Our delivery robot's door twists too easily. It hangs on arms at one edge, and a bolt holds it at the foot only, so a hand at the free top corner can pull it open a gap. Design a piece that stiffens it against 50 N there, 336 mm from the hinge.

It goes on the front of the door's inner sheet, which is steel, 2 mm thick, 288 wide and 453 high. Datum is the door's middle line; the sheet reaches 135 left and 153 right of it. In front of the sheet there are 14 mm to the plastic skin. Screw bosses about 8 mm across stand 122 left and 140 right of the middle. The piece stays dry, but door and sheet are painted. 2,000 doors a year.

An open sheet is weak in twist. For the inner sheet alone the torsion constant is 288 x 2³/3 = 768 mm⁴, and 16.8 N m over 450 mm would move the corner about 40 mm. A closed box is far stiffer, so I add a hat section that closes against the sheet.

The hat is 110 mm wide and 11 mm deep, which leaves 3 mm to the skin. With 1 mm steel the box reaches about 34,000 mm⁴, and its own twist moves the corner about 1 mm. The bending of arms and sheet comes on top and must be tested.

It is laser-cut from soft DC01 sheet and bent four times. Brims of 14 mm give room for spot welds every 40 mm, and end well inside the bosses. The length of 450 mm covers nearly the whole sheet. Both are powder coated after welding.

CAD program (build123d, mm):

```python
"""Door stiffener. A hat section, spot-welded every 40 along both brims; with the inner sheet it is a closed box, so that the bolt at the foot also holds the top.
Built lying on its front: x = 0 is the door's middle line, the door's height runs along y, and the brims are up. HAT_Z are the heights of its ends above the ground."""

import math
from build123d import *

HAT_W, HAT_DEEP, HAT_BRIM, HAT_T, HAT_Z = 110, 11, 14, 1, (459, 909)
Z = Vector(0, 0, 1)


def outline(*corners):
    """A flat face through corners (x, y) or (x, y, radius)."""
    points, spans = [Vector(c[0], c[1]) for c in corners], []
    for k, corner in enumerate(corners):
        p, r = points[k], corner[2] if len(corner) > 2 else 0
        u, v = (points[k - 1] - p).normalized(), (points[(k + 1) % len(points)] - p).normalized()
        half = math.radians(u.get_angle(v)) / 2
        spans.append((p + u * r / math.tan(half), p + (u + v).normalized() * (r / math.sin(half) - r), p + v * r / math.tan(half)) if r else (p,))
    edges = []
    for a, b in zip(spans, spans[1:] + spans[:1]):
        edges += [Edge.make_three_point_arc(*a)] if len(a) > 1 else []
        edges += [Edge.make_line(a[-1], b[0])] if (a[-1] - b[0]).length > 1e-6 else []
    face = Face(Wire(edges))
    return face if face.normal_at().Z > 0 else -face


def bent(t, *path, r=None):
    """The section of a sheet that lies to the left of path, with bends of inner radius r, or t."""
    points, r = [Vector(*p) for p in path], r or t
    ways = [(b - a).normalized() for a, b in zip(points, points[1:])]
    near, far = [], []
    for p, a, b in zip(points, ways[:1] + ways, ways + ways[-1:]):
        turn = (a.cross(b).Z > 0) - (a.cross(b).Z < 0)
        q = p + Z.cross(a + b) * t / (1 + a.dot(b))
        near.append((p.X, p.Y, {1: r + t, -1: r, 0: 0}[turn]))
        far.append((q.X, q.Y, {1: r, -1: r + t, 0: 0}[turn]))
    return outline(*near, *far[::-1])


half, brim = HAT_W / 2, HAT_DEEP - HAT_T
with BuildPart() as hat:
    extrude(Plane.XZ * bent(HAT_T, (-half - HAT_BRIM, brim), (-half, brim), (-half, 0), (half, 0), (half, brim), (half + HAT_BRIM, brim)), (HAT_Z[1] - HAT_Z[0]) / 2, both=True)

result = hat.part
```
